- Last shaft of a robot wrist: carries the tool and turns it.
- Datum: wrist centre, z toward the tool, mm.
- Tool face at z = 100, to ISO 9409-1-50-4-M6: 63 outside, 31.5 recess, four M6 and one 6 mm dowel on a 50 circle.
- Wrist body ends at z = 87; a zero mark on its side, at radius 31.5, needs a partner.
- Seal lip: 40 diameter, z 79.5–86.5.
- Taper bearings, 25 bore: z 36–51 and 63–78, clamped as one stack from the inner end.
- Mitre gear, 20 bore: z 19–35, shrunk on.
- Peak torque 30 Nm; tool 10 kg, centred 150 beyond the face.
- Grease inside, oil mist outside.
- Yearly need: 400.

Bearings, seal and tool recess must run true to each other, so shaft and flange are one turned piece. The diameters rise from 20 to 25, 32, 40 and 63 mm toward the tool, and every part slides on from the inner end. A shoulder at z = 78 stops the front bearing. An M8 thread in the inner end takes the screw that clamps the stack.

The tool's weight bends the 25 mm seat with about 98 N x 0.18 m = 18 Nm, only 12 MPa. The gear's drive is tighter: 30 Nm at a 10 mm radius is 3 kN. Two opposite keys share it, each bearing on the gear over about 8 x 2.5 mm, at 75 MPa.

I choose 42CrMo4, tempered, for the keyseats and for tool threads that are used often. Seats and seal track are ground, and the piece is blackened. The flange starts at z = 88, 1 mm clear of the body, and has a groove on its rim as the zero mark. It is only 12 mm thick: in holes that ran right through it, a screw or dowel that reaches more than 13 mm in would strike the body or its seal and could jam the axis. So the tool threads and the dowel hole are blind, 7.5 and 8 mm deep, and their drill points leave at least 1 mm of steel. The threads hold 1.25 diameters of an M6 screw, which is enough in this steel. A screw that is too long bottoms before it clamps the tool, so the robot's manual must ask for screws that reach 6 to 7.5 mm in, and a dowel that reaches 8 mm at most.

The model, in OpenSCAD:

```openscad
// Tool flange.

$fn = 96;

FLANGE_DISTANCE = 100;
LEAD_IN = 0.5;
M5_FIT = 0.015;
K5_FIT = 0.01;
KEY_WIDTH = 6;  // DIN 6885 A
KEY_LENGTH = 14;
KEY_SHAFT_DEPTH = 3.5;
MARK_WIDTH = 1.6;  // each axis has a pair of sync marks, which stand in line at its zero
MARK_DEPTH = 1.2;
MITRE_ENDS = [19, 35];
CROSS_SEAT = 20;
MESH_SHIM = 1;
TILT_NOSE = 87;
TILT_NECK = 63;

START = MITRE_ENDS[0] + 0.5;
SEAT_END = MITRE_ENDS[1] + MESH_SHIM + 0.5;
KEY_Z = (MITRE_ENDS[0] + MITRE_ENDS[1]) / 2;
SEAT_R = (CROSS_SEAT + K5_FIT) / 2;
BEARING_R = (25 + M5_FIT) / 2;
FLANGE_R = 63 / 2;
RECESS_R = 31.5 / 2;
eps = 0.01;

// ISO 9409-1-50-4-M6
module turned() {
    rotate_extrude()
        polygon([
            [0, START],
            // mitre gear seat
            [SEAT_R - LEAD_IN, START], [SEAT_R, START + LEAD_IN], [SEAT_R, SEAT_END],
            // bearing seat
            [BEARING_R - LEAD_IN, SEAT_END], [BEARING_R, SEAT_END + LEAD_IN], [BEARING_R, 78],
            // shoulders
            [16 - LEAD_IN, 78], [16, 78 + LEAD_IN], [16, 79],
            [20 - LEAD_IN, 79], [20, 79 + LEAD_IN], [20, 88],
            // flange
            [FLANGE_R - LEAD_IN, 88], [FLANGE_R, 88 + LEAD_IN],
            [FLANGE_R, FLANGE_DISTANCE - LEAD_IN], [FLANGE_R - LEAD_IN, FLANGE_DISTANCE],
            // centring recess
            [RECESS_R + LEAD_IN, FLANGE_DISTANCE], [RECESS_R, FLANGE_DISTANCE - LEAD_IN],
            [RECESS_R, FLANGE_DISTANCE - 6], [0, FLANGE_DISTANCE - 6]
        ]);
}

// Blind hole with a drill point, from its mouth at z = 0 upwards
module drilled(d, depth) {
    rotate_extrude()
        polygon([[0, -eps], [d / 2, -eps], [d / 2, depth], [0, depth + d / 2 * tan(31)]]);
}

module tapped(d, pitch, tap_drill, thread) {
    drilled(tap_drill, thread + 2 * pitch);
    translate([0, 0, -eps])
        cylinder(d = d, h = thread + eps);
}

// In a shaft, on +x
module keyseat(d, z) {
    reach = (KEY_LENGTH - KEY_WIDTH) / 2;
    hull()
        for (end = [-reach, reach])
            translate([d / 2 - KEY_SHAFT_DEPTH, 0, z + end])
                rotate([0, 90, 0])
                    cylinder(d = KEY_WIDTH, h = KEY_SHAFT_DEPTH + 1);
}

module sync_mark() {
    hull()
        for (z = [TILT_NOSE, FLANGE_DISTANCE - 3])
            translate([TILT_NECK / 2 - MARK_DEPTH, 0, z])
                rotate([0, 90, 0])
                    cylinder(d = MARK_WIDTH, h = MARK_DEPTH + 1);
}

difference() {
    turned();

    // Blind, so that no long screw or dowel reaches the wrist body behind the flange
    translate([0, 0, FLANGE_DISTANCE])
        mirror([0, 0, 1]) {
            // tool screws, M6
            for (angle = [45 : 90 : 315])
                rotate([0, 0, angle])
                    translate([25, 0, 0])
                        tapped(6, 1, 5, 7.5);
            // tool dowel
            translate([25, 0, 0])
                drilled(6, 8);
        }

    sync_mark();

    // end screw, M8
    translate([0, 0, START])
        tapped(8, 1.25, 6.8, 19);

    for (angle = [0, 180])
        rotate([0, 0, angle])
            keyseat(CROSS_SEAT, KEY_Z);
}
```
